- Closes the loading end of a belt conveyor below the belt, and carries its air fittings.
- It goes between two side rails 900 mm apart. Their lower edges are 730 mm above the floor; the returning belt hangs at 844 mm.
- Each rail has one hole for an M8 bolt, 770 mm above the floor and 30 mm behind the cover's front face.
- A pressure gauge with an M10 stud goes in the middle.
- A window of 160 × 55 mm is centred 250 mm to the left.
- An air manifold with three quick couplings is centred 250 mm to the right, on two M5 screws 146 mm apart. Two 6 mm air tubes pass through the cover behind it: one feeds it at its middle, and one, 40 mm to the left of that, runs back to the gauge.
- Operators push hoses on with about 150 N.
- Four a year.

The push on the couplings sets the sheet. Held at its ends, a 5 mm strip 105 mm deep gives about 5 mm under 150 N at 200 mm from one end. A 3 mm sheet would give (5/3)³ = 4.6 times as much. Five millimetres of S235 also holds six turns of M5 thread, so the manifold needs no nuts.

A cover 900 mm long would have no room between the rails once it is folded and painted. It is folded to 899 ± 0.5 mm instead; the bolts then close the gap. Its ends are folded back 50 mm to lie against the rails, each with a 9 mm hole for the bolt. It stands between 732 and 838 mm above the floor, under the belt.

Laser cutting gives the outline and a 160 × 55 mm window on the left. The gauge and the tubes have 11 mm holes. The edges of the outline and the window are chamfered 0.5 mm, since hands and hoses pass them, and the cover is painted. Square edges would chafe the tubes, so the two tube holes have the same 0.5 mm chamfer on both faces.

The part in CadQuery (millimetres):

```python
"""End cover, lying on its front face: y points down, and the origin is the middle of that face, 785 mm above the floor."""

import cadquery as cq

BOTH = (-1, 1)
ON_BASE = (True, True, False)
EDGE_BREAK = 0.5  # by 45 degrees, on the cut edges that hands and cables meet
CLEAR = {4: 4.5, 5: 5.5, 6: 6.6, 8: 9, 10: 11, 12: 13.5, 16: 17.5, 20: 22}  # ISO 273 medium
LUG = 16  # length of the fixing lug at each end of the manifold
UPRIGHT_BOLT_Z = 770
SIDE_IN = 450
END_COVER, END_COVER_Y, END_COVER_Z, COVER_WINDOW = (2 * SIDE_IN - 1, 105, 5, 50), -5, 785, (160, 55, -250)  # 1 shorter than the gap, to go in when painted
MANIFOLD = (130, 30, 20)
MANIFOLD_X = 250
CROSS_BAR_Y = 25


def tray(length, width, thick, rim):
    """A sheet on z = 0, length x width outside, with legs folded up at both ends, inner radius one thickness."""
    outside = cq.Workplane("XY").box(length, width, rim, centered=ON_BASE).edges("|Y and <Z").fillet(2 * thick)
    inside = (
        cq.Workplane("XY", origin=(0, 0, thick))
        .box(length - 2 * thick, width, rim, centered=ON_BASE)
        .edges("|Y and <Z")
        .fillet(thick)
    )
    return outside.cut(inside)


def break_edges(sheet, thick, size):
    """Chamfers both sides of each cut in a sheet; a size of 0 gives it as it comes off the laser."""
    if not size:
        return sheet
    across = lambda edge: abs(edge.Length() - thick) < 0.01
    cuts = sheet.faces().filter(lambda face: any(across(edge) for edge in face.Edges()))
    return cuts.edges().filter(lambda edge: not across(edge)).chamfer(size)


edge_break = EDGE_BREAK

length, width, thick, rim = END_COVER
window = (
    cq.Workplane("XY", origin=(COVER_WINDOW[2], 0, 0))
    .box(*COVER_WINDOW[:2], thick, centered=ON_BASE)
    .edges("|Z")
    .fillet(5)
)
cover = (
    tray(length, width, thick, rim)
    .cut(window)
    .faces("<Z")
    .workplane(origin=(0, 0, 0))
    .pushPoints([(MANIFOLD_X, 0), (MANIFOLD_X - 40, 0)])
    .hole(CLEAR[10])  # for the air tubes, so their edges are broken too
)
cover = break_edges(cover, thick, edge_break)
cover = (
    cover.faces("<Z")
    .workplane(origin=(0, 0, 0))
    .hole(CLEAR[10])  # for the gauge
    .faces("<Z")
    .workplane(origin=(0, 0, 0))
    .pushPoints([(MANIFOLD_X + s * (MANIFOLD[0] + LUG) / 2, 0) for s in BOTH])
    .hole(5)
)
side_bolts = (
    cq.Workplane("YZ")
    .center(END_COVER_Z - UPRIGHT_BOLT_Z, CROSS_BAR_Y - END_COVER_Y)
    .circle(CLEAR[8] / 2)
    .extrude(length, both=True)
)

result = cover.cut(side_bolts)
```
